Two thin plastic half shells of a drone's fuselage meet edge to edge along a level seam, and this piece backs that seam inside one flank so that the halves can be bonded and stay in line; 120 a year are needed, one for each flank. Measured from the pod's middle, the outside half width at the seam is 41 mm at x = −300, 62 at −200, 78 at −100, 85 from 0 to 100, 79 at 200 and 66 at 300, on a smooth curve that runs on toward 22 at −400 and 42 at 400, behind a 1.2 mm wall, and end fittings begin at x = ±378. It crosses four 3 mm plywood frames at x = −281.5, −133.5, 97.5 and 339.5, which may be notched for it; the air is damp at dawn, and the customer wants bamboo used where it can carry load.

A straight strip would have to be bent to the flank and would pull on the fresh bond. This one is laser-cut from 3 mm bamboo already in the flank's curve, so it lies there without force. Varnish slows the uptake of moisture. The outer edge and the four frame crossings are sanded free of char and left unvarnished, because epoxy on varnish holds no better than the varnish does; there the epoxy itself covers the bamboo.

It is centred on the seam, so each shell gets half of its 3 mm edge. The outline leaves 0.15 mm for epoxy inside the wall. The strip is 8 mm wide across the pod, which makes it stiff in its own plane and lets it seat in notches in the frames.

It ends at x = ±374, 4 mm short of each end fitting. The piece is flat, so turned over it fits the other flank, and one drawing covers both.

The part in CadQuery (millimetres):

```python
"""Seam longeron. Backs the seam of the shells along the left flank."""

import math
import cadquery as cq

BOND = 0.15
PLY = 3  # thickness of the bamboo
POD_ROWS = (  # x, half width, depth under the seam, height over it, fullness
    (-400, 22, 22, 22, 2.0), (-300, 41, 43, 37, 2.1), (-200, 62, 67, 54, 2.3), (-100, 78, 79, 68, 2.5), (0, 85, 81, 78, 2.6),
    (100, 85, 76, 82, 2.6), (200, 79, 64, 76, 2.6), (300, 66, 52, 59, 2.6), (400, 42, 35, 36, 2.4))
POD_END, POD_WALL, SPIGOT = 390, 1.2, 12
SEAM_DRAFT = math.tan(math.radians(2))


def cut_by(solid, height):
    """The solid's level section at a height, laid down on XY."""
    level = cq.Face.makePlane(4000, 4000, (0, 0, height), (0, 0, 1))
    return solid.intersect(level).Faces()[0].moved(cq.Location((0, 0, -height)))


def curve(points, tangents=None):
    return cq.Edge.makeSpline(points, tangents, parameters=list(range(len(points))), scale=False)


def arch(rows, k, side, inset=0.0):
    """Row k's upper or lower half, from left to right, inset square to the surface."""
    def spot(row, t):
        x, half, below, above, n = row
        r = (abs(math.cos(t)) ** n + abs(math.sin(t)) ** n) ** (-1 / n)
        z = (above if side > 0 else -below) * r * math.sin(t)
        return cq.Vector(x, (half - SEAM_DRAFT * abs(z)) * r * math.cos(t), z)

    points = []
    for t in (math.pi * i / 12 for i in range(13)):
        along = (spot(rows[k], t + 1e-3) - spot(rows[k], t - 1e-3)).normalized()
        out = cq.Vector(0, along.z, -along.y) * side
        run = spot(rows[min(k + 1, len(rows) - 1)], t) - spot(rows[max(k - 1, 0)], t)
        points.append(spot(rows[k], t) - out * (inset * math.hypot(1, run.dot(out) / run.x)))
    rise = points[6].z * math.pi / 12
    return curve(points, [cq.Vector(0, -SEAM_DRAFT * abs(rise), way * rise) for way in (1, -1)])


def hull(rows, inset=0.0):
    return cq.Solid.makeLoft([
        cq.Wire.assembleEdges([arch(rows, k, 1, inset), arch(rows, k, -1, inset)]) for k in range(len(rows))])


def pod_room():
    return hull(POD_ROWS, POD_WALL + BOND)


outline = cut_by(pod_room(), PLY / 2)
window = cq.Face.makeFromWires(
    cq.Workplane("XY").center(0, 60).rect(2 * (POD_END - SPIGOT - 4), 110).val())
strip = outline.cut(outline.moved(cq.Location((0, -8, 0)))).intersect(window).Faces()[0]
longeron = cq.Workplane("XY").newObject([strip]).extrude(PLY / 2, both=True)

result = longeron
```
